The legs of a motorcycle centre stand spread apart under load, and only the left one has a foot lever. Design a tie between them that holds the spread and brings the right leg along.

At the tie's level the legs' axes are 164 mm apart. Both legs are 22 mm round tube and splay outward by 13° going down. The tie lies level, in the plane of the legs.

Take 600 N of pull along the tie. Across it, take 400 N passed from one leg to the other when the rider treads the stand down. The finished stand is painted in an oven and then lives in rain and salt. 2,000 a year.

The cross load settles the size. Over 142 mm between the legs, 400 N makes 400 × 71 mm = 28 Nm at each end. A 16 × 2 mm tube has 275 mm³, so it sees about 103 MPa, and S235 is enough. The 600 N pull adds only 7 MPa.

The tube is narrower than the legs, so each end can be notched to wrap the leg's side and leave an open flank for the weld. Both notches have the leg's 11 mm radius and are tilted to its 13° splay.

With both ends welded shut, air inside would blow through the last bead and again in the paint oven. A 4 mm vent in the middle of the lower wall lets it out, and lets water drain afterwards. The tube is sawn, drilled and notched, then powder coated with the stand.

The part in FreeCAD (millimetres):

```python
"""Cross tube."""

from math import cos, radians, sin, tan
import FreeCAD as App
import Part
from FreeCAD import Vector

TUBE, CROWN = 22, 24
HOOP_R = 56
SPLAY = 13
VENT = 4
TIE_DEPTH, TIE_D, TIE_WALL = 187, 16, 2
KNEE_Y, KNEE_DEPTH = HOOP_R * cos(radians(SPLAY)), CROWN + HOOP_R * (1 - sin(radians(SPLAY)))  # both legs are one bent tube; its bend ends here and the straight legs begin


def leg_y(depth):
    return KNEE_Y + (depth - KNEE_DEPTH) * tan(radians(SPLAY))


def on_leg(depth, side=-1):
    """A place on a leg's axis, with z up the leg; side -1 is the rider's left."""
    return App.Placement(Vector(0, side * leg_y(depth), -depth), App.Rotation(Vector(1, 0, 0), side * SPLAY))


def leg_at_tie(side):
    return App.Placement(Vector(0, 0, TIE_DEPTH), App.Rotation()) * on_leg(TIE_DEPTH, side)


# Ties the legs; notched at both ends and vented
half = leg_y(TIE_DEPTH)
start, along = Vector(0, -half, 0), Vector(0, 1, 0)
tie = Part.makeCylinder(TIE_D / 2, 2 * half, start, along)
tie = tie.cut(Part.makeCylinder(TIE_D / 2 - TIE_WALL, 2 * half, start, along))
for side in (-1, 1):
    leg = Part.makeCylinder(TUBE / 2, 2 * TUBE, Vector(0, 0, -TUBE))
    leg.Placement = leg_at_tie(side)
    tie = tie.cut(leg)
tie = tie.cut(Part.makeCylinder(VENT / 2, TIE_D, Vector(0, 0, -TIE_D)))

result = tie
Part.show(result)
```
